The hub carries a brake's friction disc on a motor shaft and must hold 1.3 N m, in dry air and through repeated emergency stops. The shaft is 16.98 mm across there; the hub stands between a 24 mm collar and a circlip 11 mm behind it, and a 5 mm wide key stands 2 mm out of the shaft. The disc is 2 mm thick, with a 22 mm square hole whose corners have 2 mm radii. It lies 8.1 to 10.1 mm behind the collar and must slide freely by 0.15 mm. The whole brake, with a 27 mm bore, is pushed over the hub from behind at assembly. We build 400 a year.

A square drives the disc and still lets it slide. The hub is turned from C45 steel to 26 mm, which passes the brake's bore with 0.5 mm all round. The square is then milled over the rear 7 mm, the keyway is broached and the hub is blackened.

The square is 21.92 mm across flats, so the disc has 0.08 mm of play. The 26 mm outside cuts off its corners, and they stay clear of the radii in the disc's hole. A 0.5 mm chamfer round the rear end leads the disc on at assembly.

The square is turned by 45° to the keyway. The keyway reaches 10.8 mm from the axis and a flat lies at 10.96 mm, so under a flat only 0.16 mm would remain. Under a corner the wall is at least 1.5 mm, up to the chamfer. The front 4 mm stay round and rest against the shaft's collar.

CAD program (build123d, mm):

```python
"""Brake hub. z = 0 is its rear end, at the circlip, and +Z points toward the shaft's collar, which it meets at z = 11."""

from build123d import *

EDGE = 0.5  # outside edges and lead-ins
BREAK = 0.3  # small edges
BRAKE_BORE = 27
HUB_BORE, HUB_SQUARE, HUB_SQUARE_L, HUB_D, HUB_L, HUB_PLAY = 17, 22, 7, BRAKE_BORE - 1, 11, 0.08
HUB_KEY = (5, 10, 3, 2.3)
HUB_OUTSIDE = [(HUB_D, HUB_L, EDGE), (HUB_D, 0, EDGE)]
HUB_INSIDE = [(HUB_BORE, HUB_L, EDGE), (HUB_BORE, 0, BREAK)]
LOW = (Align.CENTER, Align.CENTER, Align.MIN)


def section(outside, inside=(), grooves=()):
    """Half section of a turned piece, for a revolve about Z."""
    points = [*outside, *reversed(inside)]
    with BuildSketch(Plane.XZ) as sketch:
        Polygon(*[(d / 2, z) for d, z, *_ in points], align=None)
        for d, z, edge in (p for p in points if len(p) == 3):
            corner = sketch.vertices().sort_by_distance((d / 2, z, 0))[0]
            if edge > 0:
                chamfer(corner, edge)
            else:
                fillet(corner, -edge)
        for root, front, width in grooves:
            with Locations((root / 2, front)):
                Rectangle(2, width, align=(Align.MIN, Align.MAX), mode=Mode.SUBTRACT)
    return sketch.sketch


def keyway(key, bore):
    """A hub's keyway, toward +X."""
    with BuildSketch() as sketch:
        Rectangle(bore / 2 + key[3], key[0], align=(Align.MIN, Align.CENTER))
    return sketch.sketch


flats = HUB_SQUARE - HUB_PLAY
with BuildPart() as hub:
    revolve(section(HUB_OUTSIDE, HUB_INSIDE), Axis.Z)
    with BuildPart(mode=Mode.SUBTRACT):  # all round the square, which leads into the friction disc
        Cylinder(HUB_D, HUB_SQUARE_L, align=LOW)
        for z, across in ((0, flats - 2 * EDGE), (EDGE, flats), (HUB_SQUARE_L, flats)):
            with BuildSketch(Plane.XY.offset(z)):
                Rectangle(across, across, rotation=45)
        loft(ruled=True, mode=Mode.SUBTRACT)
    extrude(keyway(HUB_KEY, HUB_BORE), HUB_L, mode=Mode.SUBTRACT)

result = hub.part
```
